- Holds one control-surface servo on its side in a wing, tailplane or fin of a survey aircraft, and must lift out with it for service.
- Origin on the servo's output axis, in the plane of its arm: x forward, z along the output shaft, y inward from the skin. This is the right-hand version.
- Servo body: x −10 to 30, y ±10, z −42 to −4. Its flange rests at z −14.5 and has holes at x −14 and 34, y ±5, for 2.9 mm screws.
- The arm is 20 mm long, points outward and swings 25° each way.
- The skin's outer face is at y −10. Its opening spans x −19 to 39, z −44 to 5, with 2.2 mm screws at x −23 and 43, z −47 and 8.
- A stalled servo pulls its rod with 125 N along the skin.
- It lies in the airstream, so it should stand out little.
- 160 a year.

The tray is a thin plate with two posts standing at right angles to it, and screw holes run in two directions. Printed nylon gives all that in one piece, in both hands, with no tooling.

The plate is 74 × 63 mm and only 1.5 mm thick, and it lies on the skin round the opening. A window of about 41 × 39 mm lets the servo's side come level with the plate's inner face, so the case does not stand out past the plate. A 28 × 6.5 mm slot beside it gives the arm its swing.

Two posts, 7.2 × 10 mm in section, carry the servo's flange at both ends. They pass the opening with 1.5 mm to spare. Their 2.3 mm holes are 10 mm deep, so the 2.9 mm screws cut their own thread. The corner holes are 2.5 mm and clear the 2.2 mm screws.

The part in build123d (millimetres):

```python
"""Right servo tray."""

import functools
from build123d import *

FLAP_R = 10
SERVO_X = (-10, 30)
SERVO_Z = (-42, -4)
SERVO_LUG = (-14.5, -12)
SERVO_HOLES = [(x, y) for x in (-14, 34) for y in (-5, 5)]  # standard servo: 48 x 10
TRAY_PLATE = 1.5
TRAY_SCREWS = [(x, z) for x in (-23, 43) for z in (-47, 8)]
Y = Vector(0, 1, 0)
Z = Vector(0, 0, 1)
CUT = Mode.SUBTRACT
ON_BASE = (Align.CENTER, Align.CENTER, Align.MIN)


def facing(origin, z):
    return Location(Plane(origin, z_dir=z))


def block(x0, x1, y0, y1, z0, z1, mode=Mode.ADD):
    """A box between limits, as a feature of the open part."""
    with Locations(((x0 + x1) / 2, (y0 + y1) / 2, (z0 + z1) / 2)):
        Box(abs(x1 - x0), abs(y1 - y0), abs(z1 - z0), mode=mode)


def boss(at, along, d, length, mode=Mode.ADD):
    """A cylinder from a point along a direction, as a feature of the open part."""
    with Locations(facing(at, along)):
        Cylinder(d / 2, length, align=ON_BASE, mode=mode)


def bore(at, along, d, length):
    boss(at, along, d, length, CUT)


def polygon(points, plane=Plane.XY):
    return plane * Face(Wire.make_polygon(points))


def rounded(points, r):
    face = polygon(points)
    return face.fillet_2d(r, face.vertices())


def across(y):
    """The plane square to the y axis at y: its x is forward, its y runs along z."""
    return Plane.XZ.offset(-y)


def prism(face, y0, y1):
    return Solid.extrude(across(y0) * face, Y * (y1 - y0))


def oblong(x0, x1, y0, y1, r):
    return rounded([(x0, y0), (x1, y0), (x1, y1), (x0, y1)], r)


@functools.cache
def make_left_servo_tray():
    """Lies on the skin; the servo's side shows through it. Origin on the servo's arm, y outward."""
    xs, zs = [x for x, _ in TRAY_SCREWS], [z for _, z in TRAY_SCREWS]
    with BuildPart() as part:
        add(prism(oblong(min(xs) - 4, max(xs) + 4, min(zs) - 4, max(zs) + 4, 4), FLAP_R, FLAP_R + TRAY_PLATE))
        for x0, x1 in ((SERVO_X[0] - 7.5, SERVO_X[0] - 0.3), (SERVO_X[1] + 0.3, SERVO_X[1] + 7.5)):
            block(x0, x1, -8.5, FLAP_R, SERVO_LUG[0] - 10, SERVO_LUG[0])
        block(SERVO_X[0] - 0.3, SERVO_X[1] + 0.3, 0, 20, SERVO_Z[0] - 0.3, -3, CUT)
        block(-14, 14, 0, 20, -3.5, 3, CUT)
        for x, y in SERVO_HOLES:
            bore((x, y, SERVO_LUG[0]), -Z, 2.3, 10)
        for x, z in TRAY_SCREWS:
            bore((x, 0, z), Y, 2.5, 20)
    return part.part


shape = make_left_servo_tray()

with BuildPart() as part:
    add(shape)
    mirror(about=Plane.XZ, mode=Mode.REPLACE)

result = part.part
```
